Three rollers, carried between two discs, squeeze a tube in a peristaltic pump head. This shaft turns them. Measure z forward along its axis from the head's rear mounting face, in mm.

- Drive: a tang 12 wide and 3.4 thick, from z 0 back to −7.5. This is a shared interface.
- Bearings, 12 × 21 × 5: z 9.5 to 14.5 and 43.5 to 48.5. The shaft must keep them from moving toward each other; their inner rings are 14.9 across.
- Discs, 2 thick with 14 bores: z 16 to 18 and 40 to 42. They must not slip or move inward.
- Rollers pass 9 from the axis between the discs.
- A second head's tang, of the same size, may enter from the front and reach back to z 48.5. The front opening is 14 across and ends at z 56.

Torque is at most 1.26 Nm, at 400 rpm. The tube pushes with 150 N midway between the bearings. Media may splash it. 3,000 a year.

Everything on this shaft has to run true to one axis, so I turn it in one piece from 303 stainless bar, which also stands splashed media. The two 12 mm journals are then ground in line.

The diameter steps up towards the middle. Each bearing stops against a 14 mm seat, which stays within its inner ring. Each disc is pressed on that seat against a 16 mm hub, whose 22 mm length sets the discs' spacing. The hub clears the rollers by 1 mm. The seats are knurled, because the discs must pass on 1,260 / 7 = 180 N at that radius without slipping.

The tang is milled to 12 by 3.4 mm. At full torque its shear stress is about 1,260 / (0.275 × 12 × 3.4²) = 33 MPa, which is low for this steel.

The front end stops at z 54, inside the head. Its slot is 4 mm wide for the other tang's 3.4 mm and 6 mm deep, to z 48. The other tang reaches to z 48.5, so a slot of 5.5 mm would leave it no end clearance, and a tang slightly too long would push the two shafts apart against their bearings. At 6 mm there is 0.5 mm of clearance, and a full round under 4.5 of the front bearing's 5 mm.

The model, in build123d:

```python
"""Rotor shaft. A tang drives it; the slot in front takes the tang of a second head. The discs sit on knurls."""

from build123d import *

CUT = Mode.SUBTRACT
UP = (Align.CENTER, Align.CENTER, Align.MIN)
DOWN = (Align.CENTER, Align.CENTER, Align.MAX)
BOTH = (1, -1)
TANG_W, TANG_L, SLOT_W, SLOT_DEPTH = 3.4, 7.5, 4, 6  # the slot ends 0.5 behind the other tang's tip
JOURNAL_D, DISC_SEAT_D, HUB_D, SHAFT_END = 12, 14, 16, 54
BEARINGS_Z = (9.5, 43.5)
BEARING_W = 5
DISC_T = 2
DISCS_Z = (16, 40)
PRESS = 0.02


def turned(*profile):
    """A round piece from its corners (diameter, z)."""
    with BuildPart() as piece:
        with BuildSketch(Plane.XZ):
            Polygon(*[(d / 2, z) for d, z in profile], align=None)
        revolve(axis=Axis.Z)
    return piece.part


def shaft_profile():
    rear, front = BEARINGS_Z[0] + BEARING_W, BEARINGS_Z[1]
    seat, low, high = DISC_SEAT_D + 2 * PRESS, DISCS_Z[0] + DISC_T, DISCS_Z[1]
    return [(JOURNAL_D - 1, -TANG_L), (JOURNAL_D, 0.5 - TANG_L), (JOURNAL_D, rear), (seat - 0.6, rear), (seat, rear + 0.5), (seat, low), (HUB_D, low),
            (HUB_D, high), (seat, high), (seat, front - 0.5), (seat - 0.6, front), (JOURNAL_D, front), (JOURNAL_D, SHAFT_END - 0.5), (JOURNAL_D - 1, SHAFT_END)]


with BuildPart() as shaft:
    add(turned((0, -TANG_L), *shaft_profile(), (0, SHAFT_END)))
    with Locations(*[(0, a * (TANG_W + JOURNAL_D) / 2, -TANG_L) for a in BOTH]):
        Box(JOURNAL_D, JOURNAL_D, TANG_L, align=UP, mode=CUT)
    with Locations((0, 0, SHAFT_END)):
        Box(JOURNAL_D, SLOT_W, SLOT_DEPTH, align=DOWN, mode=CUT)

result = shaft.part
```
